Each drive wheel of a robotic mower has its own axle in its own bearings, and the gearbox behind it can sit up to 0.5 mm off that line. This part joins the two. Distances in mm run outward from the mower's middle.

- The gearbox shaft is steel, 12 across. From 157.5 to 161.5 it has two flats, 6.0 apart.
- The axle is stainless steel with an end face at 164, 17 across. A slot 6.1 wide runs right across that face, down to 168.5.
- The gearbox's locating rim ends at 157.
- Torque: 4.5 N m running and 8 at the peak, both ways, at 40 rpm.
- It must put no end thrust on either shaft, and go in without fasteners.
- It runs in a closed, dry space, for the mower's life.
- 40,000 a year.

An offset with little length to spare calls for an Oldham coupler: one piece that slides one way on the gearbox and at right angles to that on the axle. It rubs on steel all its life, so I make it of brass, turned from bar and milled from both ends.

The disc is 17 mm across, like the axle's end. A slot of 6.15 takes the gearbox's flats, and a tang of 5.95 enters the axle's slot, so each side has 0.15 of play. Lengthwise there is 0.3 of air at every face, so it can't push on either shaft, and the two shafts hold it captive.

The gearbox side is the harder worked, since its flats are only 10.4 mm long and engage by 3.7. At 8 N m the pressure at their ends is 8,000 / (2 x 3.7 x 5.2² / 3) = 120 MPa. Hard-drawn brass yields near 300. Wear there is what a life test should watch.

Run dry, the coupler would not last. With the shafts 0.5 mm apart each side slides 2 mm a turn, which is 4.8 m an hour at 40 rpm, and 4.5 N m presses the ends of the flats with 68 MPa. For dry leaded brass on steel, with a wear coefficient of 0.0006 and a hardness of 950 MPa, that takes off 0.0006 x 68 / 950 x 4,800 = 0.2 mm an hour. So the slot and the tang are coated with a lithium grease that is safe on brass before the coupler goes in, and the life test is run with that grease.

Even with grease, the coupler can't be counted on for the mower's life. With a coefficient of 0.00001, usual for well-greased metals, the flats' ends still cost the slot 0.00001 x 68 / 950 x 4,800 = 0.0034 mm an hour. That is 3.4 mm in 1,000 hours, a season or two of mowing at full offset and torque. I find no cure within the brief: the gearbox's rim leaves no room for longer flats, and a harder coupler would wear the gearbox's shaft instead.

So the choice is the lead engineer's. One way is a gearbox with flats 8 mm longer, set 8 mm further in, and a deeper slot here. Then 11.7 would engage instead of 3.7, which cuts the slot's wear to a third, 1.1 mm in those 1,000 hours. The tang, which 4.5 N m presses with 25 MPa, would still lose 0.00001 x 25 / 950 x 4,800 = 0.0013 mm an hour, or 1.3 mm. Whether that is enough is for the life test to show, at 0.5 mm of offset and 4.5 N m. The other way is to let the coupler be replaced as it wears, which the brief doesn't allow for.

The model, in build123d:

```python
"""Drive coupler. Slides one way on the gearbox's tang, and the other way in the axle's slot, both greased."""

import math
from build123d import *

TANG_W, TANG_END, MOTOR_TANG = 6, 168, (157.5, 161.5)
COUPLER_D, COUPLER_GAP = 17, 0.3  # an Oldham coupler between gearbox and axle takes up their offset
AXLE_START = 164


def tan(degrees):
    return math.tan(math.radians(degrees))


def peg(at, z0, z1, d, draft=1.0):
    """A round boss or core pin, d across at z0, that narrows toward z1."""
    base, high = Plane((at[0], at[1], z0), z_dir=(0, 0, z1 - z0)), abs(z1 - z0)
    return Solid.make_cone(d / 2, d / 2 - high * tan(draft), high, base) if draft else Solid.make_cylinder(d / 2, high, base)


def rib(a, b, z0, z1, thick=2.0, draft=0.5):
    """A rib from a to b that is thick at z0 and narrows toward z1."""
    a, b = Vector(a[:2]), Vector(b[:2])
    along = (b - a).normalized()
    side, lean = Vector(-along.Y, along.X), abs(z1 - z0) * tan(draft)
    ring = lambda z, d: Wire.make_polygon([p + Vector(0, 0, z) + side * s * (thick / 2 - d) for p, s in ((a + along * d, -1), (b - along * d, -1), (b - along * d, 1), (a + along * d, 1))])
    return Solid.make_loft([ring(z0, 0), ring(z1, lean)], ruled=True)


COUPLER_Z = (MOTOR_TANG[0] + COUPLER_GAP, MOTOR_TANG[1] + COUPLER_GAP, AXLE_START - COUPLER_GAP, TANG_END + 0.5 - COUPLER_GAP)  # foot, floor of the slot, root and end of the tang
COUPLER_SLOT, COUPLER_TANG = TANG_W + 0.15, TANG_W - 0.05

foot, floor, root, end = COUPLER_Z
with BuildPart() as coupler:
    add(peg((0, 0), foot, end, COUPLER_D, 0))
    add(rib((-COUPLER_D, 0), (COUPLER_D, 0), foot - 1, floor, COUPLER_SLOT, 0), mode=Mode.SUBTRACT)
    add([rib((x, -COUPLER_D), (x, COUPLER_D), root, end + 1, COUPLER_D, 0) for x in (s * (COUPLER_TANG + COUPLER_D) / 2 for s in (1, -1))], mode=Mode.SUBTRACT)

result = coupler.part
```
